A toothed belt's end lies in a grooved cradle at the end of a carriage. This part holds it there and pulls it tight. Datum: x outward from the carriage's end, y from the rail's centre, z over the deck.

- Carriage end: M3 threads at y = ±33.5, z = 50.5. A notch 37 wide and 14 deep has ledges at z = 50; a plate closes it at z = 56 and reaches out to x = 8. The notch's inner corners have a radius of 3.5; above the ledges, the corners of its mouth are rounded with a radius of 3.
- Cradle: top at z = 50, M3 threads at x = −2.5, y = ±12. The belt lies in a slot 15.6 wide, with its back at z = 41.35.
- The rail's head is 36 wide and reaches up to z = 45.
- Belt pull: up to 580 N outward, at about z = 41.
- The tension must be adjustable with the plate in place.
- 20 a year.

The belt pulls about 10 mm below the tension screws, so the bar wants to tilt with 5.6 N m. A tongue, 36.5 wide and 5.8 thick, runs 13 mm into the notch and takes that between ledges and plate. The cradle hangs from it by two M3 screws with sunk heads. A 15 mm rib reaches down to z = 41.35 and keeps the belt's teeth in the grooves.

The bar itself is 7 mm thick and 74 wide. It stands 1 mm off the carriage, so its two end screws, reached from outside, can still draw it in. A 40 mm wide gap under it clears the rail's head.

Each screw takes 290 N. Beside the tongue the bar is only 5.8 x 7 mm: 290 × 15.25/47 = 94 MPa, which suits 6061-T6. A 3.2 mm fillet relieves that corner. All this is milled from one piece.

The part in CadQuery (millimetres):

```python
"""Tension bar. Its rib keeps the belt's end in the cradle; two screws draw it toward the carriage. The tongue, between ledges and plate, takes the belt's tilt. Here x = 0 is the bar's inner face, 1 mm outside the carriage's end."""

from math import dist
import cadquery as cq

SIDES = (-1, 1)
CLEAR = {3: 3.4, 4: 4.5, 5: 5.5, 6: 6.6}
AXIS_Z = 31
BELT_BACK = 1.2
PULLEY_D = 18.3
BELT_Z = AXIS_Z + PULLEY_D / 2
CAR_W = 74
ROOF_W = 38
LEDGE_W = 37
BAR_T = 7
BAR_Z0 = 38
BAR_Z1 = 55.8
BAR_SCREW_Y = 33.5
CAR_SCREW_Z = 50.5
CLAMP_L, CLAMP_PLAY, TONGUE_R, TONGUE_ROOT_R, TONGUE_Z, RIB_W = 21, 0.5, 4, 3.2, 50, 15
TONGUE_W = LEDGE_W - CLAMP_PLAY
CLAMP_HOLES = [(BAR_T - CLAMP_L / 2, s * 12) for s in SIDES]
CLAMP_CBORE, CLAMP_CBORE_DEPTH = 6, 3.5


def brick(xs, ys, zs):
    """A box between the limits given."""
    return (
        cq.Workplane("XY")
        .box(abs(xs[1] - xs[0]), abs(ys[1] - ys[0]), abs(zs[1] - zs[0]), centered=False)
        .translate((min(xs), min(ys), min(zs)))
    )


def span(size, middle=0):
    return middle - size / 2, middle + size / 2


def clamp_outline(width):
    """What slides in the carriage's notch, from above."""
    return (
        cq.Sketch()
        .push([(BAR_T - CLAMP_L / 2, 0)])
        .rect(CLAMP_L, width)
        .reset()
        .vertices("<X")
        .fillet(TONGUE_R)
    )


bar = (
    cq.Workplane("XY", origin=(0, 0, BAR_Z0))
    .placeSketch(clamp_outline(TONGUE_W))
    .extrude(BAR_Z1 - BAR_Z0)
    .union(brick((0, BAR_T), span(CAR_W), (BAR_Z0, BAR_Z1)))
    .edges("|Z")
    .filter(lambda e: dist((e.Center().x, abs(e.Center().y)), (0, TONGUE_W / 2)) < 0.1)
    .fillet(TONGUE_ROOT_R)
    .cut(brick((-CLAMP_L, 0), span(CAR_W), (BAR_Z0, TONGUE_Z)))
    .cut(brick((0, BAR_T), span(ROOF_W + 2), (BAR_Z0, TONGUE_Z)))
    .union(brick((BAR_T - CLAMP_L, BAR_T), span(RIB_W), (BELT_Z + BELT_BACK, TONGUE_Z)))
)
bar = (
    bar.copyWorkplane(cq.Workplane("XY", origin=(0, 0, BAR_Z1)))
    .pushPoints(CLAMP_HOLES)
    .cboreHole(CLEAR[3], CLAMP_CBORE, CLAMP_CBORE_DEPTH)
)
bar = (
    bar.copyWorkplane(cq.Workplane("YZ", origin=(BAR_T, 0, 0)))
    .pushPoints([(s * BAR_SCREW_Y, CAR_SCREW_Z) for s in SIDES])
    .hole(CLEAR[3])
)

result = bar
```
